- Job: the front axle beam of a robotic mower. It carries two steered wheels and their drives, and rocks ±8° about a lengthwise pin.
- Datum: middle of the front axle, x to the left, y rearward, z from the ground.
- Pivot: 12 mm pin along y at z = 124, in flanged bushes 14 mm outside with 1 mm flanges. The chassis walls stand at y = ±21.2.
- Kingpins at x = ±120: bearings 40 mm outside, z = 159.5 to 177, each over a 40 × 7 mm shaft seal.
- Fork heads sweep 21 mm round each kingpin, up to z = 150.
- Two steering gearmotors hang from a plate at z = 175 down to z = 142, between the kingpins. The plate's screws are at (46, −14), (78, −22) and the same turned half round.
- A gasketed cover closes the top at z = 179, with screws at (±105, ±38) and (0, ±38).
- Rubber stops meet the underside, z = 138, at x = ±35 with 330 N.
- Wet and muddy; 20,000 a year.

The beam is both a structure and a dry housing for the steering drives, so it becomes a tray that opens upward. Die-cast A380 gives the towers, bosses and walls in one shot, and everything draws along z without a slide.

- The tray is deep, down to z = 138, only within x = ±98.4. Beyond that only the towers, with their short webs, and the screw bosses hang below z = 169, because the fork heads sweep past there.
- A tower at each end has 3 mm of wall round a 39.98 mm bore, which grips bearing and seal.
- Two cheeks under the middle take the pivot bushes. Their outer faces are at y = ±20, which leaves 0.2 mm beside each bush flange.
- The floor is 2.5 mm thick at z = 138 to 140.5, clear of the motors by 1.5 mm.

Towers and cheeks are bored on the mill after casting, since the steering gears' mesh and the pivot's line depend on them. The screw bosses are cast solid, then drilled and tapped M4.

The part in FreeCAD (millimetres):

```python
"""Front beam."""

import math
import FreeCAD as App
import Part
from FreeCAD import Vector

DRAFT = 1
SIDES = (1, -1)  # left, right
BEARING_FIT = 0.02


def both(*spots):
    """The spots and their twins on the right side."""
    return [(side * x, *rest) for x, *rest in spots for side in SIDES]


def around(half):
    """A whole outline from its left half."""
    return [*half, *[(-x, *rest) for x, *rest in reversed(half) if x]]


def lean(height, draft=DRAFT):
    return height * math.tan(math.radians(draft))


KINGPIN = 120
PIVOT_Z = 124
PIVOT_LUG = 20
PIVOT_BUSH = (12, 14, 9, 20)
PIVOT_FACE = 22
STEER_BEARING = (17, 40, 17.5)
TOWER_FOOT, BEARING_Z, BEAM_UNDER, BEAM_SHELF, BEAM_RIM, BEAM_X, BEAM_Y, BEAM_END = 151, 159.5, 138, 169, 179, 98, 43, 37
PLATE_Z = 175
PLATE_SCREWS, BEAM_SCREWS = [(46, -14), (78, -22)], both((105, 38), (105, -38)) + [(0, 38), (0, -38)]
BEAM_HOLE = 13, 10  # drilled and tapped


def outline(points, z=0, by=0):
    """A wire at height z from counterclockwise corners (u, v) or (u, v, radius), grown by an offset."""
    corners = []
    for i, (u, v, *radius) in enumerate(points):
        before, after = points[i - 1], points[(i + 1) % len(points)]
        n1 = Vector(before[1] - v, u - before[0], 0).normalize()
        n2 = Vector(v - after[1], after[0] - u, 0).normalize()
        inward = (n1 + n2) * (1 / (1 + n1.dot(n2)))
        if radius:
            centre, r = Vector(u, v, z) + inward * radius[0], radius[0] + by
            corners.append([centre - n1 * r, centre - Vector(inward).normalize() * r, centre - n2 * r])
        else:
            corners.append([Vector(u, v, z) - inward * by])
    edges = []
    for corner, following in zip(corners, corners[1:] + corners[:1]):
        if len(corner) == 3:
            edges.append(Part.Arc(*corner).toShape())
        edges.append(Part.LineSegment(corner[-1], following[0]).toShape())
    return Part.Wire(edges)


def oblong(width, length, radius, at=(0, 0)):
    return [(at[0] + i * width / 2, at[1] + j * length / 2, radius) for i, j in ((-1, -1), (1, -1), (1, 1), (-1, 1))]


def prism(points, start, end, draft, by=0):
    """The outline drawn from height start to end; it narrows by the draft on its way."""
    tip = by - lean(abs(end - start), draft)
    return Part.makeLoft([outline(points, start, by), outline(points, end, tip)], True, True)


def peg(d, start, end, at=(0, 0), draft=DRAFT):
    """A round boss or cored hole, d across at its free end."""
    tip, root = d / 2, d / 2 + lean(abs(end - start), draft)
    return Part.makeCone(root, tip, abs(end - start), Vector(*at, start), Vector(0, 0, 1 if end > start else -1))


def hole(d, start, end, at=(0, 0)):
    return Part.makeCylinder(d / 2, end - start, Vector(*at, start))


def rib(a, b, start, end, thick=1.6, draft=0.6):
    """A rib along x from a to b that stands on the height start, and is thick at its free edge."""
    edge = [(a[0], a[1] - thick / 2), (b[0], b[1] - thick / 2), (b[0], b[1] + thick / 2), (a[0], a[1] + thick / 2)]
    return prism(edge, start, end, draft, lean(abs(end - start), draft))


def opposite(spots):
    """The spots, and the same turned half round."""
    return [(side * x, side * y) for side in SIDES for x, y in spots]


def beam_plan():
    """The outline of the beam's rim."""
    corner = [(BEAM_X + 2, -BEAM_Y, 30), (KINGPIN + BEAM_END, -BEAM_END + 6, 29), (KINGPIN + BEAM_END, BEAM_END - 6, 29), (BEAM_X + 2, BEAM_Y, 30)]
    return around(corner)


towers, seat, top = both((KINGPIN, 0)), (STEER_BEARING[1] - BEARING_FIT) / 2, BEARING_Z + STEER_BEARING[2]
screws = opposite(PLATE_SCREWS)
cheek = Part.Face(outline([(-14, BEAM_UNDER + 1), (-12, PIVOT_Z - 12, 11), (12, PIVOT_Z - 12, 11), (14, BEAM_UNDER + 1)], -BEAM_Y))
cheek = cheek.extrude(Vector(0, 0, 2 * BEAM_Y)).rotated(Vector(0, 0, 0), Vector(1, 0, 0), 90)

beam = prism(beam_plan(), BEAM_RIM, BEAM_SHELF, 1.5)
beam = beam.fuse(prism(oblong(2 * BEAM_X + 0.8, 2 * BEAM_Y - 0.8, 7), BEAM_SHELF, BEAM_UNDER, 1)).removeSplitter()
beam = beam.fuse(
    [peg(2 * seat + 6, BEAM_SHELF, TOWER_FOOT, at) for at in towers]
    + [rib((x - 4, 0), (x + 4, 0), BEAM_SHELF, TOWER_FOOT, 28, 1.5) for x, in both((BEAM_X + 2,))]
).removeSplitter()
beam = beam.fuse([peg(7, BEAM_SHELF, BEAM_RIM - BEAM_HOLE[0] - 3.5, (x, y), 2) for x, y in BEAM_SCREWS if x]).removeSplitter()
beam = beam.cut([
    prism(beam_plan(), BEAM_RIM, BEAM_SHELF + 3, 3, -3.4),
    prism(oblong(2 * BEAM_X - 4.4, 2 * BEAM_Y - 7.8, 4), BEAM_SHELF + 3, BEAM_UNDER + 2.5, 1.5),
]).removeSplitter()
beam = beam.fuse(
    [peg(2 * seat + 6, BEAM_SHELF + 3, BEAM_RIM, at, 3) for at in towers]
    + [peg(7, BEAM_UNDER + 2, PLATE_Z, at, 1.2) for at in screws]
).removeSplitter()

bosses = []
for x, y in BEAM_SCREWS:
    width = 2 * BEAM_Y - (0 if x else 2)
    room = Part.makeBox(3 * KINGPIN, width, BEAM_RIM - BEAM_UNDER, Vector(-1.5 * KINGPIN, -width / 2, BEAM_UNDER))
    bosses.append(peg(8.6, BEAM_SHELF + 2 if x else BEAM_UNDER + 2, BEAM_RIM, (x, y), 1).common(room))
beam = beam.fuse(bosses).removeSplitter()

for y in (-1, 1):  # the two cheeks of the pivot
    wall = rib((-20, y * (PIVOT_LUG - 2.5)), (20, y * (PIVOT_LUG - 2.5)), BEAM_UNDER + 1, PIVOT_Z - 13, 5.6)
    beam = beam.fuse(cheek.common(wall)).removeSplitter()

for at in towers:
    beam = beam.cut([hole(2 * seat, TOWER_FOOT, top, at), peg(35, top - 1, BEAM_RIM, at, 4)])

beam = beam.cut(
    [Part.makeCylinder(PIVOT_BUSH[1] / 2, 2 * BEAM_Y, Vector(0, -BEAM_Y, PIVOT_Z), Vector(0, 1, 0))]
    + [Part.makeCylinder(PIVOT_FACE / 2, BEAM_Y - PIVOT_LUG, Vector(0, y * PIVOT_LUG, PIVOT_Z), Vector(0, y, 0)) for y in (-1, 1)]
)
beam = beam.cut([peg(2 * seat, TOWER_FOOT, TOWER_FOOT + 0.5, at, 45) for at in towers])
beam = beam.cut([
    hole(d, top - deep, top, at)
    for spots, top in ((BEAM_SCREWS, BEAM_RIM), (screws, PLATE_Z))
    for at in spots
    for d, deep in zip((3.3, 4), BEAM_HOLE)
])

result = beam.removeSplitter()
Part.show(result)
```
